This link of a bench robot carries the elbow 250 mm from the shoulder axis and holds the drives of both joints. Measured as y from the middle plane and u from the shoulder axis, the reducers seat at y = 51: one with a Ø68 body and eight M4 screws on Ø76.5 at u = 0, one with a Ø56 body and six M3 on Ø63 at u = 250; their motors, 40 mm square and 84 long, mount at y = 63, u = 97.5 and 154, each on a plate 67 x 44 that slides 3 mm along u under four M4 screws, 55 mm apart across the arm and 26 along it; a cover lies on y = 83 with M3 screws 67 mm apart at u = 41 and 209, and a second plate joins from the -y side with M5 screws 57 mm apart at y = -44, u = 82 and y = -58, u = 163, and two 5 mm dowels 62 mm apart at y = -44, u = 122. The shoulder's neck turns within y = ±43; the elbow's hood passes between the arm's sides within ±55, beyond u = 205 and no nearer than 44 mm to the elbow axis; an emergency stop puts 138 N m through the shoulder reducer, and 800 are needed a year.

The part must hold two parallel axes and enclose two motors, so I make it a hollow casting: A356, sand cast round one core, then milled from both sides. Both reducer bores are cut from the same side in one set-up, which keeps the axes parallel.

A barrel with 4.5 mm walls surrounds the motors and reaches across to the second plate, so the two sides work as one closed structure. Its joint face has two levels, at y = -44 and -58. Beyond the step the cheek's inner face stands back to 58 mm, which leaves the hood 3 mm; only the round boss at the elbow axis stays further in.

Under each reducer the web is 6 mm thick, all of it thread. At 138 N m the eight M4 screws must hold 138/0.038 = 3.6 kN by friction, or 450 N each. The outline follows the reducers: R57 at the shoulder, R43.5 at the elbow. Two dowel holes in the barrel's lower joint face locate the second plate.

CAD program (CadQuery, mm):

```python
"""Upper arm. The shoulder axis is the y axis; u runs along z and v along x. J2 is the shoulder's joint, J3 the elbow's."""

import math
import cadquery as cq

UPPER_ARM = 250
DRAFT_ANGLE = 1.2
DRAFT = math.tan(math.radians(DRAFT_ANGLE))
STOCK = 2  # on machined faces of castings
PRINT = 18  # core prints stand out so far
TIGHT = 0.02
EDGE = 0.4  # lead-in of bores, pilots and shaft ends
PITCH = {3: 0.5, 4: 0.7, 5: 0.8}
ARM_IN, ARM_WIDE, ARM_OUT = 44, 58, 83
ARM_HALF, ARM_HUB_R, ARM_BLEND, ARM_TAPER, ARM_RIM = 43.5, 57, 30, 4, 4
BARREL_U, BARREL_STEP, BARREL_WALL = (70, 151), 138, 4.5
BARREL_CHAMFER = 6  # its front edge clears the shoulder's neck at the J2 stop
ARM_SEAT = 51
ARM_FLOOR = 63
ARM_SCREWS = [(v, u) for u in (41, 209) for v in (-33.5, 33.5)]
ARM_TIES = [(-28.5, -ARM_IN, 82), (28.5, -ARM_IN, 82), (-28.5, -ARM_WIDE, 163), (28.5, -ARM_WIDE, 163)]
ARM_DOWELS = [(v, -ARM_IN, 122) for v in (-31, 31)]

# reducers: body, flange (outside, bolt circle, screws, thread)
R17 = (68, (85, 76.5, 8, 4))
R14 = (56, (69.5, 63, 6, 3))
BELT_PITCH = 3
MOTOR_TEETH = 18
BELTS = {"J2": (54, 102), "J3": (24, 85)}  # teeth of the reducer's pulley and of the belt
BIG_PLATE = (67, 44)
BIG_SLOTS = (55, 26)
SLIDE = 3


def belt_span(joint):
    """Distance between the two pulleys of a joint's belt."""
    teeth, loop = BELTS[joint]
    r1, r2 = (n * BELT_PITCH / (2 * math.pi) for n in (teeth, MOTOR_TEETH))
    span = loop * BELT_PITCH / 2
    for _ in range(20):
        a = math.asin((r1 - r2) / span)
        span = (loop * BELT_PITCH - r1 * (math.pi + 2 * a) - r2 * (math.pi - 2 * a)) / (2 * math.cos(a))
    return span


J2_MOTOR_U = belt_span("J2")
J3_MOTOR_U = UPPER_ARM - belt_span("J3")


def across(y):
    """The workplane at y whose sketch axes are x and z."""
    return cq.Workplane("XZ", origin=(0, y, 0))


def round_about(at, pcd, count, start=0):
    """Points on a bolt circle."""
    x, y, z = at
    angles = [math.radians(start + 360 * k / count) for k in range(count)]
    return [(x + pcd / 2 * math.cos(a), y, z + pcd / 2 * math.sin(a)) for a in angles]


def block(x, y, z):
    """A box between limits."""
    x, y, z = sorted(x), sorted(y), sorted(z)
    return cq.Workplane("XY").box(x[1] - x[0], y[1] - y[0], z[1] - z[0], centered=False).translate((x[0], y[0], z[0]))


def rod(at, d, length):
    """A round boss from at along y."""
    return cq.Workplane("XZ", origin=at).circle(d / 2).extrude(-length)


def lofted(sections, ruled=True):
    return cq.Workplane(obj=cq.Solid.makeLoft(sections, ruled))


POINT = math.tan(math.radians(20))  # 140 degree drills


def turned(at, profile, out=1):
    """Round cutters at the given places, from (radius, height); out is the side of y that the face looks to."""
    tool = cq.Workplane("XY").polyline([(r, out * h) for r, h in profile]).close().revolve(360, (0, 0, 0), (0, 1, 0)).val()
    return cq.Workplane("XY").newObject([tool.moved(cq.Location(cq.Vector(*p))) for p in at])


def bores(at, d, depth):
    """H7 seats with a lead-in."""
    r, top, low = d / 2, 0.01, -depth - 0.3
    return turned(at, [(0, top), (r + EDGE + top, top), (r, -EDGE), (r, low), (0, low)])


def reamed(at, d, depth, out=1):
    r, top = d / 2, 0.01
    drill, end = (round(d) - 0.2) / 2, depth + 0.8
    return turned(at, [(0, top), (r + 0.3 + top, top), (r, -0.3), (r, -depth), (drill, -depth), (drill, -end), (0, -end - POINT * drill)], out)


def tapped(at, d, depth, out=1, through=False):
    r, top = d / 2, 0.01
    drill = (d - PITCH[d]) / 2
    end = depth + (0.3 if through else 2.5 * PITCH[d])
    wall = [(r, -end)] if through else [(r, -depth), (drill, -depth), (drill, -end)]
    return turned(at, [(0, top), (r, top), *wall, (0, -end - POINT * drill)], out)


def arm_outline(y, inset=0.0):
    """A strip with a round end at the elbow, blended into a larger round at the shoulder."""
    w, r, f = ARM_HALF - inset, ARM_HUB_R - inset, ARM_BLEND + inset
    u = math.sqrt((r + f) ** 2 - (w + f) ** 2)
    tx, tu = (w + f) * r / (r + f), u * r / (r + f)
    return (
        across(y)
        .moveTo(-tx, tu)
        .threePointArc((0, -r), (tx, tu))
        .tangentArcPoint((w, u), relative=False)
        .lineTo(w, UPPER_ARM)
        .threePointArc((0, UPPER_ARM + w), (-w, UPPER_ARM))
        .lineTo(-w, u)
        .tangentArcPoint((-tx, tu), relative=False)
        .close()
        .val()
    )


def barrel_outline(y, inset):
    inset += DRAFT * (ARM_WIDE - y) / 1.2
    w, low, top, chamfer = ARM_HALF - inset, BARREL_U[0] + inset - 1, BARREL_U[1], BARREL_CHAMFER - 0.5 * inset
    return (
        across(y)
        .moveTo(-w, top)
        .lineTo(-w, low)
        .lineTo(w - chamfer, low)
        .lineTo(w, low + chamfer)
        .lineTo(w, top)
        .threePointArc((0, top + w), (-w, top))
        .close()
        .val()
    )


def arm_cheek():
    """The side plate as cast. Above the barrel's step its inner face stands back, to let the hood pass."""
    inner, top = ARM_IN + 1, ARM_OUT + STOCK
    cheek = lofted([arm_outline(y, DRAFT * (ARM_WIDE - y)) for y in (inner, ARM_WIDE)])
    crown = ((ARM_WIDE, 0), ((ARM_WIDE + top) / 2, 0.37 * ARM_TAPER), (top, 1.1 * ARM_TAPER))
    cheek = cheek.union(lofted([arm_outline(y, d) for y, d in crown], False))
    relief = (
        cq.Workplane("YZ")
        .polyline([(ARM_WIDE, BARREL_STEP), (35, BARREL_STEP - DRAFT * (ARM_WIDE - 35)), (35, UPPER_ARM + 60), (ARM_WIDE, UPPER_ARM + 60)])
        .close()
        .extrude(60, both=True)
    )
    elbow = cq.Workplane("XZ", origin=(0, ARM_WIDE, UPPER_ARM)).circle(ARM_HALF - 0.6).extrude(ARM_WIDE - 30, taper=DRAFT_ANGLE)
    return cheek.cut(relief.cut(elbow))


def arm_pocket(floor, seat, reach):
    """The hollow under a side cover, deeper round both axes, with the cover's posts left standing."""
    room = lofted([arm_outline(y, ARM_TAPER + ARM_RIM) for y in (floor, ARM_OUT + PRINT)])
    for u, d in ((0, 2 * (ARM_HUB_R - 9)), (UPPER_ARM, 2 * (ARM_HALF - ARM_TAPER - ARM_RIM) - 0.6)):
        room = room.union(rod((0, seat, u), d, floor - seat + 1))
    room = room.union(block((-35, 35), (seat, floor + 1), (20, reach)).edges("|Y").fillet(6))
    for v, u in ARM_SCREWS:
        room = room.cut(rod((v, seat - 1, u), 10, ARM_OUT + STOCK - seat + 1))
    return room


def arm_core():
    # the barrel holds both motors
    core = lofted([barrel_outline(y, 0.4 + BARREL_WALL) for y in (-ARM_WIDE - STOCK - PRINT, ARM_FLOOR - 8)])
    for v, y, u in ARM_TIES + ARM_DOWELS:
        core = core.cut(rod((v, y - STOCK, u), 13, 20))
        core = core.cut(block((v, math.copysign(50, v)), (y - STOCK, y + 17), (u - 5, u + (20 if u > BARREL_U[1] else 5))))
    core = core.union(arm_pocket(ARM_FLOOR + STOCK, ARM_SEAT + STOCK, BARREL_U[0] - 5))
    for u in (J2_MOTOR_U + 0.5, J3_MOTOR_U + 1):
        core = core.union(block((-22, 22), (40, 70), (u - 22.5, u + 22.5)).edges("|Y").fillet(4))
    return core


def make_upper_arm():
    barrel = lofted([barrel_outline(y, 0.4) for y in (-ARM_WIDE - STOCK, ARM_WIDE + 1)])
    arm = arm_cheek().union(barrel).cut(arm_core())

    # cover face and cover screws
    arm = arm.cut(block((-60, 60), (ARM_OUT, ARM_OUT + STOCK + 0.5), (-64, 300)))
    arm = arm.cut(tapped([(v, ARM_OUT, u) for v, u in ARM_SCREWS], 3, 8))

    # reducer seats, bores and screws
    for (body, (outside, pcd, count, thread)), u in ((R17, 0), (R14, UPPER_ARM)):
        at = (0, ARM_SEAT, u)
        arm = arm.cut(rod(at, outside + 0.6, STOCK + 1))
        arm = arm.cut(bores([at], body, ARM_SEAT - ARM_IN))
        arm = arm.cut(tapped(round_about(at, pcd, count, 180 / count), thread, ARM_SEAT - ARM_IN - 1, through=True))

    # motor plate seat and screws
    low, high = J2_MOTOR_U - BIG_PLATE[1] / 2 - SLIDE - 1, J3_MOTOR_U + BIG_PLATE[1] / 2 + SLIDE + 1
    half = (BIG_PLATE[0] + 3) / 2
    arm = arm.cut(block((-half, half), (ARM_FLOOR, ARM_FLOOR + STOCK + 0.5), (low, high)).edges("|Y").fillet(6))
    width, height = BIG_SLOTS
    screws = [(a * width / 2, ARM_FLOOR, u + b * height / 2) for u in (J2_MOTOR_U, J3_MOTOR_U) for a in (-1, 1) for b in (-1, 1)]
    arm = arm.cut(tapped(screws, 4, 8, through=True))

    # joint faces, upper and lower
    end = -ARM_WIDE - STOCK - 0.5
    arm = arm.cut(block((-50, 50), (end, -ARM_WIDE), (130, 200)))
    arm = arm.cut(block((-58, 58), (end, -ARM_IN), (BARREL_STEP - 79.7, BARREL_STEP + 0.3)))

    # side plate screws and dowels
    arm = arm.cut(tapped(ARM_TIES, 5, 12, out=-1))
    return arm.cut(reamed(ARM_DOWELS, 5 - TIGHT, 6, out=-1))


result = make_upper_arm()
```
